Needed: the cross wall at the front of a lifting robot's welded steel frame, 200 a year. Widths x are from the robot's middle, heights z from the ground.

- It fits between side walls whose inner faces are at x ±258, and stands on the floor plate at z 35.
- Behind it, a lift seat is welded on at x -100 to 100, z 35 to 55. It presses down with up to 15 kN.
- In front, two 8 mm keels are welded on at x ±40 to ±48, up to z 210. Together they push up with 12 kN, 142 mm ahead of the wall.
- Beside each keel, a flat 5 mm brace is welded along the front face from x ±48 to the side wall, z 195 to 200.
- Two servo drives hang on the front face, centred at x ±150, z 120. Each covers 150 x 100 mm and needs M4 threads at 138 x 80 mm.
- Cables up to 8 mm thick pass from behind the wall to the front, above each drive.
- An equipment tray rests on top at z 210, with M4 screws at x ±150.

Seat and keels load the middle of this wall from opposite sides, so I leave it solid from x -88 to 88, but for four of the drives' M4 threads. All slots and windows lie outside that. The keels also tip back against the wall's upper edge, with 12 kN x 142 mm / 175 mm, or about 10 kN. The 8 mm plate would bend under that, so the braces take it to the side walls.

The wall is 8 mm S355, laser-cut to 516 x 175 mm and welded in. That thickness takes the tray's M4 threads in its upper edge. Above each drive a slot of 124 x 20 mm, centred at z 180, passes the cables; a glued rubber edge strip, 1.5 mm thick, covers its sharp cut edges and leaves 17 mm of height, and its round ends let the strip run round without a kink. The 12 mm deep tray threads end 8 mm above it.

Behind each drive a window of 104 x 64 mm removes 0.4 kg. It stays about 25 mm from the nearest screw's centre, so the drive still has plate around all four threads. These are tapped after cutting.

The part in build123d (millimetres):

```python
"""Front wall. Here y is the height from the ground, and z runs forward from the wall's rear face."""

from build123d import *

SIDES = (1, -1)  # left, right
FLOOR_Z = 30
FLOOR_T = 5
FLOOR_TOP = FLOOR_Z + FLOOR_T
WALL_T = 8
WALL_X = 258
FRONT_Y, TRAY_Z = -285, 210  # inner face of the front wall; its top and that of the keels
KEEL_X = 40
CABLE_SLOT = (124, 20)
CABLE_SLOT_Z = 180
TRAY_SCREWS = [(150, FRONT_Y - WALL_T / 2), (-150, FRONT_Y - WALL_T / 2), (KEEL_X + WALL_T / 2, -486), (-KEEL_X - WALL_T / 2, -486)]
DRIVE_SCREWS = (138, 80)
DRIVE_Z = 120
FRONT_DRIVE_X = 150
TAPPED = {4: 12, 5: 15, 6: 20, 8: 20, 10: 26}  # depth of blind holes
HIGH = (Align.CENTER, Align.CENTER, Align.MAX)


def corners(w, h):
    return [(x * w / 2, y * h / 2) for y in (-1, 1) for x in (-1, 1)]


def edge_holes(places, top, d):
    """Tapped holes in the upper edge of a frame plate."""
    return [Location((u, top, WALL_T / 2), (-90, 0, 0)) * Cylinder(d / 2, TAPPED[d], align=HIGH, mode=Mode.PRIVATE) for u in places]


def shifted(places, x, y):
    return [(x + u, y + v) for u, v in places]


with BuildPart() as front:
    with BuildSketch():
        with Locations((0, (FLOOR_TOP + TRAY_Z) / 2)):
            Rectangle(2 * WALL_X, TRAY_Z - FLOOR_TOP)
        with GridLocations(2 * FRONT_DRIVE_X, 0, 2, 1):
            with Locations((0, CABLE_SLOT_Z)):  # cable ways to the drives' sockets
                SlotOverall(*CABLE_SLOT, mode=Mode.SUBTRACT)
            with Locations((0, DRIVE_Z)):
                RectangleRounded(104, 64, 16, mode=Mode.SUBTRACT)
    extrude(amount=WALL_T)
    with Locations(*[place for side in SIDES for place in shifted(corners(*DRIVE_SCREWS), side * FRONT_DRIVE_X, DRIVE_Z)]):
        Hole(2)
    add(edge_holes([x for x, y in TRAY_SCREWS[:2]], TRAY_Z, 4), mode=Mode.SUBTRACT)

result = front.part
```
